We need a seal between a small gearcase and its flat lid. The case holds semi-fluid grease, and the same joint is squeezed when the case is bolted up under a machine's deck, so it mustn't settle and slacken those bolts.

In mm, x across and y along: the joint face runs from x -63 to 36 and y -80 to 98, with a lip out to x 47 between y -80 and -59. Outer corners are 4 radius. The case's opening is x -54 to 26, y -42 to 88, corners 6 radius. M5 bolts pass at (-50,-70), (38,-70), (-58.5,70) and (31,70), M4 screws at (-58.5,0), (31,0), (-50,93) and (23,93), and 4 mm dowels at (-58.5,-30) and (31,50). 600 a year.

Grease this thick needs only a thin seal, and the bolts must stay tight, so I choose 0.5 mm gasket paper. A soft rubber sheet would creep under the bolts.

The gasket covers the whole joint face, lip included. If it stopped short of the lip, the lid would bend down there by the paper's thickness when the front bolts are tightened.

The holes are 5.3 mm for the M5 bolts and 4.5 mm for the M4 screws and dowels, so it drops over the dowels and lies flat without tearing. The narrowest strip of paper is beside the bolt at (-58.5,70), where 1.85 mm is left on each side. That is why the holes aren't larger.

It is cut by laser from the sheet. At 600 a year that saves a cutting die, and a change of hole costs nothing.

CAD program (FreeCAD, mm):

```python
"""Gasket."""

import FreeCAD as App
import Part
from FreeCAD import Vector

UP = Vector(0, 0, 1)
CASE_X = (-63, 36)
CASE_Y = (-52, 98)
CASE_ROOM_X = (-54, 26)
CASE_ROOM_Y = (-42, 88)
CASE_R = 4
LIP_X = (-60, 47)
LIP_Y = -80
EAR_Y = -59
GASKET_T = 0.5
CASE_BOLTS = [(-50, -70), (38, -70), (-58.5, 70), (31, 70)]
LID_SCREWS = [(-58.5, 0), (31, 0), (-50, 93), (23, 93)]
DOWELS = [(-58.5, -30), (31, 50)]


def outline(points):
    corners = [Vector(x, y, 0) for x, y in points]
    return Part.Face(Part.makePolygon(corners + corners[:1]))


def round_corners(plate, r):
    upright = [e for e in plate.Edges if e.BoundBox.ZLength > GASKET_T / 2]
    return plate.makeFillet(r, upright)


def pierce(plate, places, d):
    return plate.cut([Part.makeCylinder(d / 2, GASKET_T, Vector(x, y, 0)) for x, y in places])


def gearcase_lid_flat():
    flat = outline([(CASE_X[0], LIP_Y), (LIP_X[1], LIP_Y), (LIP_X[1], EAR_Y), (CASE_X[1], EAR_Y), (CASE_X[1], CASE_Y[1]), (CASE_X[0], CASE_Y[1])])
    plate = round_corners(flat.extrude(UP * GASKET_T), CASE_R)
    plate = pierce(plate, CASE_BOLTS, 5.3)
    return pierce(plate, LID_SCREWS + DOWELS, 4.5)


def gasket():
    room = Part.makeBox(CASE_ROOM_X[1] - CASE_ROOM_X[0], CASE_ROOM_Y[1] - CASE_ROOM_Y[0], GASKET_T, Vector(CASE_ROOM_X[0], CASE_ROOM_Y[0], 0))
    return gearcase_lid_flat().cut(round_corners(room, CASE_R + 2))


result = gasket()
Part.show(result)
```
